Forty laser heads a year need a skin over tail, top and nose that closes against dust and lets about 450 W of heat out. It rides on a lift, so weight counts.

Take y rearward and z up from the beam axis on the optical bed. The bed spans y = -68 to 697; a fan on it reaches z = 123, and a mirror motor reaches forward to y = -82 at z = 40. Two flat side walls, 2 mm thick with outer faces 220 mm apart, will be cut to this part's profile and welded to its edges; tabs on them are screwed to the pan and hold the cover down. A removable pan closes the bottom: its rear edge is at y = 699, z = -52, and its front edge at y = -119, z = -4, where it slopes down rearward at 16.5°. Two 92 mm fans with holes on an 82.5 mm square blow out through the tail, and a lamp with an 8 mm thread must show at the front.

One wrapped sheet avoids seams across the top, where dust would settle. It is 2 mm aluminium, 216 mm wide to fit between the side walls and about 1.26 m long when flat. That is roughly 1.4 kg once cut; steel of the same thickness would add about 2.7 kg to the lift.

The blank is laser-cut with all its holes, then bent at four places to outer radii of 40 mm at the tail, 45 mm at the top of the nose and 20 mm at its tip. One stroke in an ordinary vee die would leave an inner radius of only 2 or 3 mm, so each bend is worked round in many light strokes; that needs no special die. The top's inner face is at z = 126, 3 mm over the tallest fan.

Between its bends the sloping tail keeps about 108 mm of flat, enough for the 92 mm fans, which sit side by side across the width. Each has a round field of 5 mm slots with 3 mm bars between, too narrow for a finger. Both ends stop 0.8 mm short of the pan, so that it comes off without rubbing the paint. An 8.2 mm hole in the nose takes the lamp.

The part in FreeCAD (millimetres):

```python
"""Head cover. Tail, top and nose in one rolled sheet, between the flanks."""

import math

import FreeCAD as App
import Part
from FreeCAD import Vector

X = Vector(1, 0, 0)
SIDES = (-1, 1)
SHEET = 2  # aluminium covers
CLEARANCE = {4.8: 5.5}
HEAD_HALF, HEAD_Z0, HEAD_Z1 = 110, -52, 128
NOSE_TIP, NOSE_TOP, CHIN_Y, TAIL_TOP, TAIL_FOOT = (-157, 7), -119, 42, 815, 739
NOSE_R, TIP_R, TAIL_R = 45, 20, 40
LAMP_S = 52  # down the nose
PAN_GAP = 0.8
TAIL_FAN_PITCH = 82.5
TAIL_FAN_X = 47
TAIL_FAN_S = 115


def slope(top, foot):
    """The plane of a wall that runs from top to foot, both (y, z): its x is the product's, its y runs down the wall."""
    run = Vector(0, foot[0] - top[0], foot[1] - top[1]).normalize()
    return App.Placement(Vector(0, *top), App.Rotation(X, run, X.cross(run)))


NOSE = slope((NOSE_TOP, HEAD_Z1), NOSE_TIP)
CHIN = slope(NOSE_TIP, (CHIN_Y, HEAD_Z0))
TAIL = slope((TAIL_TOP, HEAD_Z1), (TAIL_FOOT, HEAD_Z0))  # normal outward


def outline(points, radii):
    """A polygon face; a corner with a radius is rounded."""
    corners = []
    for k, (point, radius) in enumerate(zip(points, radii)):
        if not radius:
            corners.append([point])
            continue
        a = (points[k - 1] - point).normalize()
        b = (points[(k + 1) % len(points)] - point).normalize()
        half = a.getAngle(b) / 2
        reach = radius / math.tan(half)
        middle = point + (a + b).normalize() * (radius / math.sin(half) - radius)
        corners.append([point + a * reach, middle, point + b * reach])

    edges = []
    for corner, following in zip(corners, corners[1:] + corners[:1]):
        if len(corner) == 3:
            edges.append(Part.Arc(*corner).toShape())
        edges.append(Part.LineSegment(corner[-1], following[0]).toShape())
    return Part.Face(Part.Wire(edges))


def beside(path, distance):
    """The corners of an open path, moved to its left."""
    runs = [(b - a).normalize() for a, b in zip(path, path[1:])]
    lefts = [X.cross(run) for run in [runs[0], *runs, runs[-1]]]
    return [point + (a + b) * (distance / (1 + a.dot(b))) for point, a, b in zip(path, lefts, lefts[1:])]


def slot(length, width, x, y):
    """A cutter through a wall at z = 0, long in y."""
    r, h, z = width / 2, (length - width) / 2, -SHEET - 1
    a, b = Vector(x + r, y - h, z), Vector(x + r, y + h, z)
    c, d = Vector(x - r, y + h, z), Vector(x - r, y - h, z)
    edges = [
        Part.LineSegment(a, b).toShape(),
        Part.Arc(b, Vector(x, y + h + r, z), c).toShape(),
        Part.LineSegment(c, d).toShape(),
        Part.Arc(d, Vector(x, y - h - r, z), a).toShape(),
    ]
    return Part.Face(Part.Wire(edges)).extrude(Vector(0, 0, SHEET + 2))


def bore(diameter, x, y):
    """A cutter through a wall at z = 0, on either side of it."""
    return Part.makeCylinder(diameter / 2, 2 * SHEET + 2, Vector(x, y, -SHEET - 1))


def grille(x, down, radius):
    """A round field of slots before a fan."""
    return [
        slot(round(2 * math.sqrt(radius**2 - (8 * k) ** 2)), 5, x + 8 * k, down)
        for k in range(-(radius // 8), radius // 8 + 1)
    ]


HEAD_PROFILE = [(TAIL_FOOT, HEAD_Z0, TAIL_R), (TAIL_TOP, HEAD_Z1, TAIL_R), (NOSE_TOP, HEAD_Z1, NOSE_R), (*NOSE_TIP, TIP_R)]
PAN_START, PAN_END = 40, TAIL_FOOT - 40

# Section of the bent sheet, which lies left of the path
path = [
    Vector(0, PAN_END + PAN_GAP, HEAD_Z0),
    *[Vector(0, y, z) for y, z, radius in HEAD_PROFILE],
    CHIN.multVec(Vector(0, PAN_START - PAN_GAP, 0)),
]
outer = [0, *[radius for y, z, radius in HEAD_PROFILE], 0]
inner = [0, *[radius - SHEET for y, z, radius in HEAD_PROFILE], 0]
section = outline(path + beside(path, SHEET)[::-1], outer + inner[::-1])
section.translate(X * (SHEET - HEAD_HALF))
sheet = section.extrude(X * (2 * (HEAD_HALF - SHEET)))

lamp_hole = bore(8.2, 0, LAMP_S).transformed(NOSE.toMatrix())

tail_cuts = []
for side in SIDES:
    tail_cuts += grille(side * TAIL_FAN_X, TAIL_FAN_S, 43)
    for u in SIDES:
        for v in SIDES:
            tail_cuts.append(bore(CLEARANCE[4.8], side * TAIL_FAN_X + u * TAIL_FAN_PITCH / 2, TAIL_FAN_S + v * TAIL_FAN_PITCH / 2))

result = sheet.cut([lamp_hole] + [cutter.transformed(TAIL.toMatrix()) for cutter in tail_cuts])
Part.show(result)
```
